- Job: cover the opening through which a fitter plugs in the brake of a servo motor.
- Datum: the centre of the opening, in a flat, painted aluminium seat about 27 x 28 mm.
- Opening in the seat: 14 x 15 mm, corners R3.
- Threads: four M2.5, 6.5 mm deep, on a 21.5 mm square.
- Gasket: rubber, 20.2 x 21.2 mm outside, 1.5 mm thick, to be held at 1.2 mm.
- The brake's leads loop up to 4.5 mm above the seat, within the opening.
- Coolant spray, IP67; parcels are dropped, so nothing should stand proud to catch.
- 10,000 a year; opened only for repair.

A small cover with a pocket, a gasket seat and four screw holes is a simple two-plate moulding. PA6-GF30 is stiff enough to press the gasket between screws and needs no paint.

The lid is 27 mm square, as wide as its seat, and 7.5 mm high. With a 1.8 mm roof, the pocket is 5.7 mm deep and clears the leads by 1.2 mm. The gasket lies in a recess 1.2 mm deep. The rim lands on the metal, so the screws can't crush the rubber past its set thickness.

Each corner is cut down to a shoulder 4.5 mm above the seat. M2.5 x 10 pan heads sit there with their tops 0.9 mm below the lid's top, and 5.5 mm of thread is engaged. A head's radius is up to 2.5 mm, so the cut across the recess's inner corner is 2 mm: at the shoulder it is 2.88 mm from the screw's centre and clears the largest head by 0.38 mm. A cut of 2.6 mm would foul that head by 0.04 mm. The edges above the shoulder slope in to a 22.5 mm top, which sheds knocks. The outer walls, the pocket and the slots have draft toward the rim, where the mould parts. Solid side walls would be up to 6 mm thick beside the 1.8 mm roof, and would mould with sinks and voids. So each side has a slot cored from the rim, along the outer edge of the gasket's recess, 1.2 mm wide, 12 mm long and 4.5 mm deep; that leaves about 3 mm between slot and pocket and at least 1.3 mm outside the slot. The slots' mouths are open to the recess: its rounded corners would otherwise leave fins between the two, at most 0.32 mm thick, which would fill badly and break off.

CAD program (build123d, mm):

```python
"""Lid."""

from math import cos, radians, sin, sqrt
from build123d import *

LID_WINDOW_W = 14
LID_WINDOW_L = 15
LID_WINDOW_CORNER = 3
GASKET_SET = 1.2
LID_W, LID_CORNER, LID_SHOULDER, LID_H, LID_TOP_W, LID_PITCH = 27, 1.5, 4.5, 7.5, 22.5, 21.5
LID_NOTCH = (7.6, 2)  # half the land between two screw recesses, and the cut across their corner, which clears the screw's head
LID_WALL, LID_GASKET_W = 1.8, 3.1
LID_SLOT = (1.2, 12, 4.5)  # width, length and depth of the slot that cores each side wall
CLEAR = {2.5: 2.9, 3: 3.4, 4: 4.5}
UP = (Align.CENTER, Align.CENTER, Align.MIN)


def polar(r, angle):
    return r * cos(radians(angle)), r * sin(radians(angle))


def circle_of(r, count, start=0):
    return [polar(r, start + 360 * i / count) for i in range(count)]


def square_of(pitch):
    return circle_of(pitch / sqrt(2), 4, 45)


land, corner = LID_NOTCH
slot_w, slot_l, slot_depth = LID_SLOT
recess_w, recess_l = LID_WINDOW_W + 2 * LID_GASKET_W + 0.6, LID_WINDOW_L + 2 * LID_GASKET_W + 0.6
with BuildPart() as lid:
    with BuildSketch():
        RectangleRounded(LID_W, LID_W, LID_CORNER)
    extrude(amount=LID_SHOULDER + 0.8, taper=1)
    with BuildSketch(Plane.XY.offset(LID_SHOULDER + 0.8)):
        Rectangle(LID_W - 0.6, LID_W - 0.6)
    with BuildSketch(Plane.XY.offset(LID_H)):
        Rectangle(LID_TOP_W, LID_TOP_W)
    loft()
    # a recess for the screw at each corner
    with BuildSketch(Plane.XY.offset(LID_H)):
        with PolarLocations(0, 4):
            Polygon((land + corner, land), (LID_W, land), (LID_W, LID_W), (land, LID_W), (land, land + corner), align=None)
    extrude(amount=LID_SHOULDER - LID_H, taper=3, mode=Mode.SUBTRACT)
    with BuildSketch():
        RectangleRounded(recess_w, recess_l, LID_WINDOW_CORNER + LID_GASKET_W + 0.3)
        # mouths of the slots, open to the gasket's recess so that no thin fin stands between
        Rectangle(recess_w + 2 * slot_w, slot_l)
        Rectangle(slot_l, recess_l + 2 * slot_w)
    extrude(amount=GASKET_SET, mode=Mode.SUBTRACT)
    # the slots, outside the gasket
    with BuildSketch(Plane.XY.offset(GASKET_SET)):
        with GridLocations(recess_w + slot_w, 1, 2, 1):
            Rectangle(slot_w, slot_l)
        with GridLocations(1, recess_l + slot_w, 1, 2):
            Rectangle(slot_l, slot_w)
    extrude(amount=slot_depth - GASKET_SET, taper=1, mode=Mode.SUBTRACT)
    with BuildSketch():
        RectangleRounded(LID_WINDOW_W + 1, LID_WINDOW_L + 1, 3.5)
    extrude(amount=LID_H - LID_WALL, taper=2, mode=Mode.SUBTRACT)
    with Locations(*square_of(LID_PITCH)):
        Cone(CLEAR[2.5] / 2, CLEAR[2.5] / 2 - 0.08, LID_SHOULDER, align=UP, mode=Mode.SUBTRACT)

result = lid.part
```
